This is the end closure of a short air cylinder in a robot gripper. Heights count from the shoulder it rests on.
- Seat: a 117.5 mm bore above a shoulder that is open to 115.6 mm.
- Air: a 3 mm hole comes in through the wall at the shoulder, and cuts the seat's bore up to 0.9 mm above it.
- Above it: a spiral retaining ring, 1.6 mm thick and 109 mm inside, in a groove 1.85 mm wide that starts at 6.4 mm.
- Pressure from below: up to 6.9 bar, switched on and off at every cycle.
- The piston stops against the underside on a ring of 40 mm mean radius, with 6.6 kN. It can go 0.75 mm further before its drive strikes the housing.
- An O-ring, 114 × 2, has to seal it in the bore. On the way in, the ring passes the retaining groove. Below that groove, a 30° lead-in narrows from 118.4 mm to the bore over 0.8 mm.
- Temperature: -35 to 80 °C.
- 250 a year.

The seat and the retaining ring settle the outline: a flat disc 117.4 mm across and 6.4 mm thick. What remains is whether that is stiff and strong enough, and where the seal goes.

Pressure pushes with 0.69 × 10,843 mm² = 7.5 kN. As a plate held at its edge, the disc bends at about 1.24 × 0.69 × (57 / 6.4)² = 68 MPa, low for 7075-T6. Its middle rises by about 0.67 × 0.69 × 57⁴ / (71,000 × 6.4³) = 0.26 mm. The piston's stop loads and bends it less. With the 0.25 mm of play under the retaining ring, the piston overruns by 0.51 mm at most, and has room for 0.75 mm. It is turned and anodised.

The seal groove is 2.7 mm wide and 114.4 mm at its bottom, which squeezes the cord by 22 percent. On the disc the O-ring is 118.4 mm across, so the lead-in below the retaining groove takes it into the bore uncut. The seal groove sits low in the edge, so the land under the retaining ring is 2.5 mm thick. It starts at 1.2 mm, 0.3 mm above the air hole, and can go little lower. If the whole push acted at that land's rim, it would bend at 7,480 × 1.5 / (359 × 2.5² / 6) = 30 MPa. A 0.5 mm chamfer on the lower edge leads the disc into its bore.

CAD program (OpenSCAD, mm):

```openscad
// Cap. z = 0 at its underside, which stops the piston. With the air line off and the retaining ring out, a suction lifter draws it; air pressure would throw it out.

$fn = 360;

EDGE = 0.5;  // broken edges and lead-ins
RUN_OUT = 10;  // cuts that open to the outside run on by this much
CAP_SEAT_D = 117.5;  // 4 5/8 inch housing for the spiral ring
CAP_SEAT_Z = 81;  // the shoulder; this and the next height count from the gripper's other end
CAP_TOP_Z = 87.4;
CAP_GROOVE_D = 114.4;
CAP_GROOVE_W = 2.7;
CAP_LAND = 2.5;  // above the cap's groove, where the retaining ring bears: 30 MPa at 6.9 bar
CAP_D = CAP_SEAT_D - 0.1;
CAP_H = CAP_TOP_Z - CAP_SEAT_Z;
CAP_SEAL_Z = CAP_H - CAP_LAND - CAP_GROOVE_W / 2;

module cap() {
    rotate_extrude()
        difference() {
            polygon([
                [0, 0],
                [CAP_D / 2 - EDGE, 0],
                [CAP_D / 2, EDGE],
                [CAP_D / 2, CAP_H],
                [0, CAP_H]
            ]);
            // Seal groove
            translate([CAP_GROOVE_D / 2, CAP_SEAL_Z - CAP_GROOVE_W / 2])
                square([RUN_OUT, CAP_GROOVE_W]);
        }
}

cap();
```
